The patient top of an X-ray table is pushed sideways by a pinion at each end; this part is what the pinion runs in. Each pinion has module 2, 30 teeth and an 18 mm face, and stays in place while the rack moves with the top, 140 mm to the front and 100 mm to the rear of the middle position.

The rack is held against the flat side of a 50 mm bar, by M6 threads at -90, 20 and 130 mm along the travel from the pinion's axis (middle position, rear positive), 13 mm above the bar's underside. Tooth tips are level with that underside and point down. Measured from the bar's side, the pinion can lie anywhere between 15.5 and 39.5 mm, depending on how its shaft was shimmed. One rack may have to take the whole peak force of 900 N. Lightly greased, indoors, 400 a year.

C45 flat bar, 40 x 20 mm, is sawn to length, toothed, drilled and induction-hardened. The 40 mm width is not for strength. It starts at the bar's side and reaches just past the outermost place the pinion can take, so no separate spacer is needed.

The contact point wanders from -100 to 140 mm along the rack. I cut 47 gaps, from about -126 to 163 mm, so there are more than 20 mm of teeth to spare at both ends.

Three 6.6 mm holes run through the whole width for long M6 screws. They lie 7 mm from the back of the rack, which leaves 5 mm of solid steel between a hole and the tooth roots.

The teeth are lightly loaded: 900 / (18 x 2) = 25 MPa, or about 60 MPa with the usual form factor. Hardening is there against wear.

The part in build123d (millimetres):

```python
"""Shift rack, drawn upside down: its back lies on z = 0, and the tooth tips, level with the bar's underside once fitted, on z = 20. x runs to the rear from the pinion's axis in the middle position."""

import math
from build123d import *

BACK = (0, 1, 0)


def grid(us, vs):
    return [(u, v) for u in us for v in vs]


def row(middle, pitch, count):
    return [middle + pitch * (k - (count - 1) / 2) for k in range(count)]


def polar(radius, angle, centre=(0, 0)):
    return centre[0] + radius * math.cos(math.radians(angle)), centre[1] + radius * math.sin(math.radians(angle))


def tan(angle):
    return math.tan(math.radians(angle))


def cos(angle):
    return math.cos(math.radians(angle))


CLEAR = {3: 3.4, 4: 4.5, 5: 5.5, 6: 6.6, 8: 9, 10: 11, 12: 13.5, 14: 15.5, 16: 17.5}
PRESSURE_ANGLE, BACKLASH, ROOT_ROUND = 20, 0.06, 0.2  # backlash and root radius in modules
SHIFT_MODULE = 2
SHIFT_RACK = (40, 20)
SHIFT_GAPS = (-20, 26)
SHIFT_RACK_HOLES = grid(row(20, 110, 3), [13])
HIGH = (Align.CENTER, Align.CENTER, Align.MAX)


def at(points, x=None, y=None, z=None):
    """Points of a flat pattern on the plane where one coordinate is given."""
    return [(x, u, v) if x is not None else (u, y, v) if y is not None else (u, v, z) for u, v in points]


def facing(point, way):
    """A place whose z points along way."""
    return Plane(point, x_dir=(0, 1, 0) if abs(way[0]) > 0.9 else Vector(1, 0, 0) - Vector(way) * way[0], z_dir=way).location


def drill(points, way, d, depth):
    """Holes that are entered from the side way."""
    with Locations(*[facing(p, way) for p in points]):
        Cylinder(d / 2, depth, align=HIGH, mode=Mode.SUBTRACT)


def rack_outline(module, high, first, last):
    """A rack's side, with gaps at whole pitches from x = 0."""
    pitch, half, tip = math.pi * module, module * (math.pi / 4 + BACKLASH / 2), ROOT_ROUND * module
    floor, mouth = high - 2.25 * module, half + module * tan(PRESSURE_ANGLE)
    corner = half - (1.25 * module - tip) * tan(PRESSURE_ANGLE) - tip / cos(PRESSURE_ANGLE)
    side = [(mouth, high), *[polar(tip, a, (corner, floor + tip)) for a in (-PRESSURE_ANGLE, -55, -90)]]
    left, right = round((first - 0.5) * pitch), round((last + 0.5) * pitch)
    edges, here = [Edge.make_line((left, 0), (right, 0)), Edge.make_line((right, 0), (right, high))], (right, high)
    for k in range(last, first - 1, -1):
        down, up = [[(k * pitch + s * x, z) for x, z in side[::s]] for s in (1, -1)]
        edges += [Edge.make_line(here, down[0]), Edge.make_line(*down[:2]), Edge.make_three_point_arc(*down[1:]), Edge.make_line(down[3], up[0]), Edge.make_three_point_arc(*up[:3]), Edge.make_line(*up[2:])]
        here = up[3]
    add(Face(Wire([*edges, Edge.make_line(here, (left, high)), Edge.make_line((left, high), (left, 0))])))


def rack(module, wide, high, first, last):
    with BuildPart() as bar:
        with BuildSketch(Plane.XZ.offset(-wide / 2)):
            rack_outline(module, high, first, last)
        extrude(amount=wide)
    return bar.part


wide, high = SHIFT_RACK
with BuildPart() as bar:
    add(rack(SHIFT_MODULE, wide, high, *SHIFT_GAPS))
    drill(at([(x, high - z) for x, z in SHIFT_RACK_HOLES], y=wide / 2), BACK, CLEAR[6], wide)

result = bar.part
```
